The back and top of a robot's cross beam hold a motor, cables and moving guides that must be closed off from fingers and dust. From the beam's middle and the front face of its web, the beam with its end plates is 688 long and ±55 high; M4 threads face rearward 121.8 back at x = ±339 and ±35 high, and M3 threads lie in the top at x = ±102 and ±306, 4 and 114 back, and at x = ±339, 60 back. Between 8 and 110 back the beam's top is sunk by 4, and the edge behind that has a gap 10 wide at x = -171. A moving plate fills 28 to 36 in front and rises past the top, the front cover ends 37.5 in front, and the columns' rear faces are 109.5 back. A cable chain rests on top, with M3 screws at x = -171, 84 and 100 back, and its five leads, 28 across together, come up around x = -216, 92 back. 200 a year.

One sheet can close both sides, which saves a seam along the beam's top rear edge. I use 1.2 mm steel, laser cut with two bends, then powder coated.

The top runs forward to 26.5 mm in front of the web, 1.5 mm short of the moving plate. With the front cover this leaves a slot of 11 mm, which doesn't keep fingers out: ISO 13857 asks for 100 mm between a slot of 10 to 12 mm and the danger, and here the plate runs in the slot itself. The plate's 8 mm and a gap on each side leave no room for a safe slot, so the robot must have a light curtain or an interlocked guard that stops the plate before a hand reaches it. The back is 112.4 mm high. Below, a lip of 13 mm stiffens the edge and ends 0.5 mm behind the columns.

The leads pass through a 44 x 34 mm window with 5 mm corners, which leaves room for a rubber edge. The chain's screws need thread, and 1.2 mm sheet holds too little, so two 4.2 mm holes take clinch nuts. The chain lies flat on the top and needs no bracket here.

CAD program (CadQuery, mm):

```python
"""Beam rear cover."""

import cadquery as cq


def pair(apart, middle=0):
    return (middle - apart / 2, middle + apart / 2)


def row(count, pitch, middle=0):
    return tuple(middle + (k - (count - 1) / 2) * pitch for k in range(count))


def grid(firsts, seconds):
    return [(a, b) for a in firsts for b in seconds]


def shifted(spots, a, b):
    return [(u + a, v + b) for u, v in spots]


CLEARANCE = {3: 3.4, 4: 4.5, 5: 5.5, 6: 6.6, 8: 9}
CLINCH_HOLE = 4.2  # M3 self-clinching nut
COVER = 1.2
COLUMN_Y = 408
CORE_W = 120
SEAT_T = 8
BEAM_Y, BEAM_CORE = 360, (668, 118, 110)
BEAM_BACK = 123
BEAM_END_T = 10
BEAM_IN, BEAM_OUT, BEAM_HALF_H = BEAM_CORE[0] / 2, BEAM_CORE[0] / 2 + BEAM_END_T, BEAM_CORE[2] / 2
TOP_EDGE = -26.5
BEAM_FACE_SCREWS = grid(pair(BEAM_IN + BEAM_OUT), pair(70))
BEAM_TOP_SCREWS, BEAM_CAP_SCREWS = grid(row(4, 204), (SEAT_T / 2, BEAM_CORE[1] - SEAT_T / 2)), grid(pair(BEAM_IN + BEAM_OUT), [60])
CHAIN_Y = 452
CHAIN_FIXED = -180
CHAIN_SCREWS = grid([9], pair(16))
CHAIN_PORT = (CHAIN_FIXED - 36, (44, 34))
WINDOW_R = 5


def on_beam(spots):
    """Spots of the machine's plan in the beam's."""
    return shifted(spots, 0, -BEAM_Y)


BEAM_SKIN = BEAM_HALF_H + COVER
CHAIN_FIXED_SPOTS = shifted(CHAIN_SCREWS, CHAIN_FIXED, CHAIN_Y)
BOTTOM_EDGE = COLUMN_Y + CORE_W / 2 + 2 - BEAM_Y
BEND = 2 * COVER  # outside radius of the bends

cover = (
    cq.Workplane("YZ")
    .moveTo(BOTTOM_EDGE, -BEAM_SKIN)
    .lineTo(BEAM_BACK - BEND, -BEAM_SKIN)
    .tangentArcPoint((BEAM_BACK, BEND - BEAM_SKIN), relative=False)
    .lineTo(BEAM_BACK, BEAM_SKIN - BEND)
    .tangentArcPoint((BEAM_BACK - BEND, BEAM_SKIN), relative=False)
    .lineTo(TOP_EDGE, BEAM_SKIN)
    .lineTo(TOP_EDGE, BEAM_HALF_H)
    .lineTo(BEAM_BACK - BEND, BEAM_HALF_H)
    .tangentArcPoint((BEAM_BACK - COVER, BEAM_SKIN - BEND), relative=False)
    .lineTo(BEAM_BACK - COVER, BEND - BEAM_SKIN)
    .tangentArcPoint((BEAM_BACK - BEND, -BEAM_HALF_H), relative=False)
    .lineTo(BOTTOM_EDGE, -BEAM_HALF_H)
    .close()
    .extrude(BEAM_OUT, both=True)
)

window = (
    cq.Workplane("XY", origin=(CHAIN_PORT[0], CHAIN_Y - BEAM_Y, BEAM_SKIN))
    .rect(*CHAIN_PORT[1])
    .extrude(-COVER)
    .edges("|Z")
    .fillet(WINDOW_R)
)

back_holes = (
    cq.Workplane("XZ", origin=(0, BEAM_BACK, 0))
    .pushPoints(BEAM_FACE_SCREWS)
    .circle(CLEARANCE[4] / 2)
    .extrude(COVER)
)
top_holes = (
    cq.Workplane("XY", origin=(0, 0, BEAM_SKIN))
    .pushPoints(BEAM_TOP_SCREWS + BEAM_CAP_SCREWS)
    .circle(CLEARANCE[3] / 2)
    .extrude(-COVER)
)
chain_holes = (
    cq.Workplane("XY", origin=(0, 0, BEAM_SKIN))
    .pushPoints(on_beam(CHAIN_FIXED_SPOTS))
    .circle(CLINCH_HOLE / 2)
    .extrude(-COVER)
)

result = cover.cut(window).cut(back_holes).cut(top_holes).cut(chain_holes)
```
